- Carries a rotor motor on a folding quadcopter. Datum: centre of the hinge seat; x along the level hinge axis, y to the side, z up; mm.
- Motor: axis at (43.3, 54.8), leaning 3° outward. Its foot, 15.8 across with three M1.6 threads on a 12 circle, stands at z −1.8. An 18 mm rotor turns from 3.5 above that. Its shaft's end, with a collar 3.2 across, turns down to 1 below the foot.
- Seat: two teeth, above and below the axis, radius 4.7 to 5.9, 0.8 high, crests 13° wide, flanks rising 0.6 in 10°. They must drive the arm on to its stops.
- On the axis: a 2.96 sleeve; round it, from x 5.1 to 8.9, springs and a flange up to 8.2 across, pressing with 22 to 27 N toward the seat.
- Level stop faces 3 above the axis, on both sides of it.
- Three 0.8 wires run from the motor round the sleeve and out through the seat. A flat cover, 1.1 thick and 48 long, closes their way from below.
- Folds 179° downward by hand. Thrust 1.5 N upward.
- Outdoors, dry; 500,000 a year.

Thrust, wires and a precise pivot meet in one small part. A moulding in PC-ABS combines them; the hinge lies across the mould's opening, so two slides form the barrel.

- The shank is a channel, open below, 8.6 mm wide with walls of 1 to 1.1 mm and a 7.2 mm neck. In the neck, 11 mm out, thrust makes 1.5 x 58.8 = 88 N·mm; over a section modulus of about 17 mm³ that is 5 MPa.
- It deepens toward the motor's cup, which is 19.4 mm across. The motor stands 3 mm below the rim, on a floor 1.4 mm thick, and its screws come from a recess underneath.
- The barrel is 12 mm across. Its bore is cored at 2.8 mm and reamed to 3 mm, because a moulded bore would let the arm rock more.
- Each cam pocket takes one tooth when open and the other when folded, both still on a ramp, which presses the arm on to its stop.
- A slot in the barrel's side lets the wires in round the hub.

The part in FreeCAD (millimetres):

```python
"""Rear arm left. x is the hinge's axis."""

import math
import FreeCAD as App
import Part
from FreeCAD import Vector

PLAY = 0.3
DRAFT = 0.7
INNER_R = 0.5
SKY = 60
BARREL_R = 6
BARREL_L = 9
HUB_R = 2.6
WIRE_ROOM = 4.1
SPRING_SEAT = 5.1
HUB_BORE = 3
CAM_INNER, CAM_H, CAM_CREST, CAM_LIFT, CAM_RAMP, POCKET_DEPTH = 4.6, 0.8, 13, 0.6, 10, 0.9  # crest and ramp in degrees
CAM_GAP = CAM_H - CAM_LIFT
SPRING_BORE = 8.5
SKEW = 56.5
REAR = dict(open=106, fold=-179, teeth=0, length=69.8, offset=2.7, rim=1.2, cant=3,
            parting=0, top=(3, 3.8, 2.9), under=(-3.12, -5.2), cup=-6, blend=(12, 6))
ARM_WALL, ARM_W, NECK_W, NECK, ARM_STEP, ARM_RAMP, ARM_EDGE = 1.1, 8.6, 7.2, (11, 19), (14, 17), (13, 9.6), 0.5
CUP_OUT_D, CUP_IN_D, CUP_TAPER, CUP_RECESS_D = 19.4, 17.3, 2.5, 16.7
ARM_RIB, ARM_RIB_FROM_MOTOR = (1, 4.5, 0.4), 15.5  # across the top of a rear arm
COVER_X = 11.5
COVER_L = 48
LEDGES_X = (22, 39, 56)
LEDGE = 0.9
MOUTH = (2.2, 5.2)
RIM_DEPTH, SEAT_DEPTH, SEAT_T = 8, 11, 1.4
LEAD_IN = 0.3
LIP_D = 4.2
LOBES, LOBES_TURN = (0, 120, 240), 60
FOOT_PCD = 12
M16_CLEAR = 1.9

ORIGIN, X, Y, Z = Vector(0, 0, 0), Vector(1, 0, 0), Vector(0, 1, 0), Vector(0, 0, 1)


def polar(r, angle):
    return r * math.cos(math.radians(angle)), r * math.sin(math.radians(angle))


def lean(height, angle=DRAFT):
    return abs(height) * math.tan(math.radians(angle))


def along(line, x):
    """The height of a line of (x, z) points at x."""
    (x0, z0), (x1, z1) = next(pair for pair in zip(line, line[1:]) if x <= pair[1][0] or pair[1] is line[-1])
    return z0 + (z1 - z0) * (x - x0) / (x1 - x0)


def mirrored(half):
    """The corners of a plan that is the same left and right, from those of its left half."""
    return [(x, -y) for x, y in half] + half[::-1]


def rectangle(x0, x1, y0, y1):
    return [(x0, y0), (x1, y0), (x1, y1), (x0, y1)]


def outline(corners, z=0, inset=0):
    """A wire through the corners, moved inward by inset."""
    spots = [Vector(corner[0], corner[1], z) for corner in corners]
    runs = [(after - here).normalize() for here, after in zip(spots, spots[1:] + spots[:1])]
    inward = Vector(0, 0, math.copysign(1, sum(a.cross(b).z for a, b in zip(spots, spots[1:] + spots[:1]))))
    bends = []
    for k, corner in enumerate(corners):
        spot = spots[k] + inward.cross(runs[k - 1] + runs[k]) * (inset / (1 + runs[k - 1].dot(runs[k])))
        rounding = corner[2] if len(corner) > 2 else 0
        bends.append((spot - runs[k - 1] * rounding, spot, spot + runs[k] * rounding, rounding))
    edges = []
    for bend, following in zip(bends, bends[1:] + bends[:1]):
        if bend[3]:
            curve = Part.BezierCurve()
            curve.setPoles(list(bend[:3]))
            edges.append(curve.toShape())
        edges.append(Part.LineSegment(bend[2], following[0]).toShape())
    return Part.Wire(edges)


def tapered(corners, start, end, draft=DRAFT):
    """The outline at start, drawn to end with draft."""
    return Part.makeLoft([outline(corners, start), outline(corners, end, lean(end - start, draft))], True, True)


def across(corners, half=45):
    """A side view, (x, z), drawn out to both sides."""
    face = Part.Face(outline(corners))
    face.rotate(ORIGIN, X, 90)
    face.translate(Vector(0, -half, 0))
    return face.extrude(Vector(0, 2 * half, 0))


def under(line, rise=0):
    """All that lies under a line of (x, z) points."""
    return across([*[(x, z + rise) for x, z in line], (line[-1][0], -SKY), (line[0][0], -SKY)])


def peg(d, start, end, at=(0, 0), draft=DRAFT):
    """Round bosses or core pins, d across at start, which narrow toward end."""
    radii = (d / 2, d / 2 - lean(end - start, draft))
    if end < start:
        radii = radii[::-1]
    return Part.makeCone(radii[0], radii[1], abs(end - start), Vector(at[0], at[1], min(start, end)))


def sector(inner, outer, middle, angle, z=0):
    """Part of a ring about the z axis."""
    def spot(r, turn):
        return Vector(*polar(r, middle + turn), z)

    half = angle / 2
    return Part.Wire([
        Part.LineSegment(spot(inner, -half), spot(outer, -half)).toShape(),
        Part.Arc(spot(outer, -half), spot(outer, 0), spot(outer, half)).toShape(),
        Part.LineSegment(spot(outer, half), spot(inner, half)).toShape(),
        Part.Arc(spot(inner, half), spot(inner, 0), spot(inner, -half)).toShape(),
    ])


def cam_lobes(inner, outer, middle, crest, height, z):
    """Two opposite lobes on z, with ramps to both sides of their crests."""
    return [Part.makeLoft([sector(inner, outer, middle + a, crest + 2 * height * CAM_RAMP / CAM_LIFT, z),
                           sector(inner, outer, middle + a, crest, z + height)], True, True) for a in (0, 180)]


def cam_pockets():
    """Each pocket takes one tooth when the arm is open and the other when it is folded, both still on a ramp."""
    land = abs(REAR["fold"]) - 2 * CAM_RAMP - CAM_CREST
    floor = 180 - land - 2 * POCKET_DEPTH * CAM_RAMP / CAM_LIFT
    return cam_lobes(CAM_INNER - PLAY, BARREL_R + PLAY, REAR["teeth"] - REAR["fold"] / 2 + 90, floor, POCKET_DEPTH, CAM_GAP)


ON_X = App.Rotation(Y, 90)  # from a hinge's own frame, in which z is its axis, to a rear arm's


def motor_seat():
    """From the shank's frame (x along it, from the hinge's seat) to the top of its motor's bell."""
    rim = App.Placement(Vector(REAR["length"], REAR["offset"], REAR["rim"]), App.Rotation(Y, REAR["cant"]))
    return rim * App.Placement(Vector(0, 0, RIM_DEPTH), App.Rotation())


def underside():
    length = REAR["length"]
    return [(-8, REAR["under"][0]), (NECK[0], REAR["under"][0]), (length - ARM_RAMP[1], REAR["under"][1]), (length + CUP_OUT_D / 2 + 1, REAR["cup"])]


def topside():
    length, (root, step, far) = REAR["length"], REAR["top"]
    rim = lambda x: (length + x, REAR["rim"] - x * math.tan(math.radians(REAR["cant"])))
    return [(-8, root), (ARM_STEP[0], root), (ARM_STEP[1], step), (length - ARM_RAMP[0], far), rim(-ARM_RAMP[1]), rim(CUP_OUT_D / 2 + 1)]


def shank_corners(start, end, less=0):
    """The neck at the root, and the shank that it widens into."""
    return mirrored([(start, NECK_W / 2 - less), (NECK[0], NECK_W / 2 - less), (NECK[1], ARM_W / 2 - less), (end, ARM_W / 2 - less)])


def rounded(before, spot, after, radius):
    """Start, middle and end of the arc that rounds a corner."""
    a, b = (before - spot).normalize(), (after - spot).normalize()
    half = a.getAngle(b) / 2
    reach = radius / math.tan(half)
    return spot + a * reach, spot + (a + b).normalize() * (radius / math.sin(half) - radius), spot + b * reach


def shank_plan(z):
    """Shank and cup at one height, with the blends between them."""
    drop = z - REAR["parting"]
    neck, wide = NECK_W / 2 - lean(drop), ARM_W / 2 - lean(drop)
    radius = CUP_OUT_D / 2 - lean(drop, CUP_TAPER if drop < 0 else DRAFT)
    centre = Vector(REAR["length"], REAR["offset"], z)
    sides = []
    for side, blend in zip((-1, 1), REAR["blend"]):
        y = side * (wide + blend)
        pivot = Vector(centre.x - math.sqrt((radius + blend) ** 2 - (y - centre.y) ** 2), y, z)
        to_shank = Vector(0, -side, 0)
        to_cup = (centre - pivot).normalize()
        arc = (pivot + to_shank * blend, pivot + (to_shank + to_cup).normalize() * blend, pivot + to_cup * blend)
        root, narrow, full = Vector(0, side * neck, z), Vector(NECK[0], side * neck, z), Vector(NECK[1], side * wide, z)
        sides.append([(root,), rounded(root, narrow, full, 30), rounded(narrow, full, arc[0], 30), arc])
    right, left = sides
    cup = (right[-1][-1], centre + Vector(radius, 0, 0), left[-1][-1])
    stops = right + [cup] + [stop[::-1] for stop in left[::-1]]
    edges = []
    for here, after in zip(stops, stops[1:] + stops[:1]):
        if len(here) == 3:
            edges.append(Part.Arc(*here).toShape())
        if here[-1].distanceToPoint(after[0]) > 1e-6:
            edges.append(Part.LineSegment(here[-1], after[0]).toShape())
    return Part.Wire(edges)


def shank():
    """Shank and cup from outside; they are widest at the parting."""
    parting, top = REAR["parting"], topside()
    part = Part.makeLoft([shank_plan(z) for z in (parting - 10, parting, parting + 6)], True, True)
    part = part.common(across([*underside(), top[-1], *[(*corner, 1) for corner in top[-2:0:-1]], top[0]], 20))
    flanks = [f for f in part.Faces if abs(min(v.Z for v in f.Vertexes) - parting) < 0.01 and f.CenterOfMass.x > 1]
    return part.makeFillet(ARM_EDGE, [e for f in flanks for e in f.Edges if min(v.Z for v in e.Vertexes) > parting + 0.2])


def channel():
    """The wires' way, open below, with the ledges of its cover and its mouth in the cup"""
    length, floor = REAR["length"], REAR["under"][1] - 3
    room = tapered(shank_corners(NECK[0] - 1, COVER_X + COVER_L + 0.2, ARM_WALL - 0.1), floor, 10)
    room = room.common(under(topside(), -ARM_WALL))
    room = room.makeFillet(INNER_R, [e for e in room.Edges if min(v.Z for v in e.Vertexes) > floor + 1 and abs(e.CenterOfMass.y) > 2])
    for x in LEDGES_X:
        ledge = tapered(rectangle(x - 0.4, x + 0.4, ARM_W / 2 - ARM_WALL - LEDGE, ARM_W), along(underside(), x - 0.4) + ARM_WALL, 10, -DRAFT)
        room = room.cut(ledge).cut(ledge.mirror(ORIGIN, Y))
    mouth = tapered(rectangle(length - 12, length - 6.2, *[REAR["offset"] - y for y in MOUTH]), floor, REAR["rim"] - 0.8)
    near, far, inner, outer = WIRE_ROOM - 2.2, WIRE_ROOM + 0.1, CAM_INNER - 0.9, BARREL_R + PLAY
    slot = [(near, inner), (far, inner), (far, outer), (BARREL_L - 1, outer), (BARREL_L - 1, outer + 3), (far + 0.4, outer + 3), (near, outer - 0.2)]
    return [room, mouth, tapered(slot, floor, 1.7).rotated(ORIGIN, Z, SKEW - REAR["open"])]


def cup_rooms():
    """The motor's room and the recess for its screws, with the floor between them"""
    centre, seat = (REAR["length"], REAR["offset"]), motor_seat().toMatrix()
    above_floor = Part.makeBox(60, 60, 60, Vector(-30, -30, -SEAT_DEPTH)).transformed(seat)
    above_recess = Part.makeBox(60, 60, 60, Vector(-30, -30, -SEAT_DEPTH - SEAT_T)).transformed(seat)
    motor_room = peg(CUP_IN_D + 0.1, REAR["rim"] + 3, REAR["rim"] - 6, centre).common(above_floor)
    recess = peg(CUP_RECESS_D + 0.1, REAR["cup"] - 3, REAR["rim"], centre).cut(above_recess)
    return motor_room, recess


def barrel_rooms():
    """In the hinge's frame: what is taken from the seat's side (cam pockets, wire room) and from the far side (spring pocket, bore)"""
    wire_room = peg(2 * CAM_INNER, CAM_GAP, WIRE_ROOM).cut(peg(2 * HUB_R, WIRE_ROOM, CAM_GAP))
    spring_pocket = peg(SPRING_BORE, SPRING_SEAT, BARREL_L, draft=-DRAFT)
    bore = Part.makeCylinder(HUB_BORE / 2, SPRING_SEAT - LEAD_IN - CAM_GAP, Vector(0, 0, CAM_GAP))
    lead_in = Part.makeCone(HUB_BORE / 2, HUB_BORE / 2 + LEAD_IN, LEAD_IN, Vector(0, 0, SPRING_SEAT - LEAD_IN))
    return [wire_room, *cam_pockets(), spring_pocket, bore, lead_in]


def build_arm():
    """The left one, in its shank's frame: a channel from the hinge's barrel to the motor's cup."""
    hinge = App.Placement(ORIGIN, App.Rotation(Z, SKEW - REAR["open"]) * ON_X).toMatrix()
    motor_room, recess = cup_rooms()
    part = shank().cut(recess)
    part = part.common(Part.makeBox(200, 200, 200, Vector(-100, -100, CAM_GAP)).transformed(hinge))

    barrel = Part.makeCylinder(BARREL_R, BARREL_L - CAM_GAP, Vector(0, 0, CAM_GAP))
    barrel = barrel.makeFillet(0.8, [e for e in barrel.Edges if min(v.Z for v in e.Vertexes) > BARREL_L - 0.01])
    part = part.fuse(barrel.transformed(hinge))

    x = REAR["length"] - ARM_RIB_FROM_MOTOR
    width, span, height = ARM_RIB
    rib = Part.makeBox(width, span, 2 * height, Vector(x - width / 2, -span / 2, along(topside(), x) - height))
    part = part.fuse(rib).removeSplitter()

    for room in [motor_room, *channel(), *[room.transformed(hinge) for room in barrel_rooms()]]:
        part = part.cut(room)

    seat, depth = motor_seat(), -SEAT_DEPTH - SEAT_T / 2
    holes = [(LIP_D, Vector(0, 0, depth))]
    holes += [(M16_CLEAR, Vector(*polar(FOOT_PCD / 2, a + LOBES_TURN), depth)) for a in LOBES]
    for d, place in holes:
        part = part.cut(Part.makeCylinder(d / 2, 2 * SEAT_T, seat.multVec(place) - Vector(0, 0, SEAT_T)))
    return part


result = build_arm().rotated(ORIGIN, Z, REAR["open"] - SKEW)
Part.show(result)
```
